Between the front and rear rails of an equipment tower, something has to carry the sides of the shelves and the drawer slides. That is your part; there are five on each side, so 2,500 a year.

Datum is the middle of the tower. The rails' inner faces stand 253 mm out to the side, and their webs begin 205 mm in front of and behind the middle. Each has a 6.6 mm hole, with an M6 thread behind it, at 224 mm. Shelves and slides have their outer faces 222 mm out, with M4 threads 150 mm behind the middle, and some also 150 in front of it, at the same height as the M6.

The open drawer is the worst load: 110 N down at the front M4 and 50 N up at the rear one. A shelf gives 100 N per side.

The 31 mm step from rail to shelf has to be bridged at both ends, so the tie is a strip folded four times into a flat hat. Its feet lie on the rails' inner faces, and its long middle lies against the shelf.

It is 2 mm DC01, laser cut and folded, then powder coated. The strip stands on edge, 26 mm high, because the load is vertical. The open drawer puts about 84 N on the front foot. At the M4 hole, 74 mm away, that is 6.2 N m on 225 mm³, or 28 MPa.

Each foot runs 12 mm past its M6 screw, and the step is folded at the rail's edge. Holes are 6.6 and 4.5 mm, which leaves some play to level a shelf. The tie is the same end for end, so it can't be fitted the wrong way round.

The part in build123d (millimetres):

```python
"""Side tie."""

from build123d import *

CLEAR = {3: 3.4, 4: 4.5, 5: 5.5, 6: 6.6, 8: 9.0}
RAIL_X = 255
RAIL_T = 2
SHELF_X = 222
TIE_T, TIE_H, TIE_Y, TIE_SCREW_Y, TIE_HOLE_Y = 2, 26, 203, 224, 150  # side ties
CUT = Mode.SUBTRACT


def level(z):
    return Plane.XY.offset(z)


def side(x):
    """Plane of y and z that faces +x."""
    return Plane.YZ.offset(x)


def discs(plane, d, points=((0, 0),)):
    with BuildSketch(plane) as sketch:
        with Locations(*points):
            Circle(d / 2)
    return sketch.sketch


def outline(plane, corners):
    """A polygon; a third number rounds that corner."""
    flat = [c[:2] for c in corners]
    area = sum(a[0] * b[1] - a[1] * b[0] for a, b in zip(flat, flat[1:] + flat[:1]))
    with BuildSketch(plane) as sketch:
        Polygon(*(flat if area > 0 else flat[::-1]), align=None)
        for u, v, *radius in corners:
            if radius:
                fillet(sketch.vertices().sort_by_distance((u, v, 0))[0], radius[0])
    return sketch.sketch


def folded(plane, path, t):
    """Section of a sheet t thick that lies left of path, bent square at an inner radius of t."""
    near = [Vector(p) for p in path]
    ways = [(b - a).normalized() for a, b in zip(near, near[1:])]
    lefts = [Vector(-w.Y, w.X) * t for w in ways]
    far = [p + shift for p, shift in zip(near, [lefts[0], *(a + b for a, b in zip(lefts, lefts[1:])), lefts[-1]])]
    turns = [None, *(a.cross(b).Z > 0 for a, b in zip(ways, ways[1:])), None]
    corners = lambda points, outer: [(p.X, p.Y) if turn is None else (p.X, p.Y, t * (1 + (turn == outer))) for p, turn in zip(points, turns)]
    return outline(plane, corners(near, True) + corners(far, False)[::-1])


foot, end = RAIL_X - RAIL_T, TIE_SCREW_Y + 12
with BuildPart() as part:
    extrude(folded(level(0), [(foot, -end), (foot, -TIE_Y), (SHELF_X + TIE_T, -TIE_Y), (SHELF_X + TIE_T, TIE_Y), (foot, TIE_Y), (foot, end)], TIE_T), TIE_H / 2, both=True)
    extrude(discs(side(foot), CLEAR[6], [(-TIE_SCREW_Y, 0), (TIE_SCREW_Y, 0)]), -TIE_T, mode=CUT)
    extrude(discs(side(SHELF_X), CLEAR[4], [(-TIE_HOLE_Y, 0), (TIE_HOLE_Y, 0)]), TIE_T, mode=CUT)

result = part.part
```
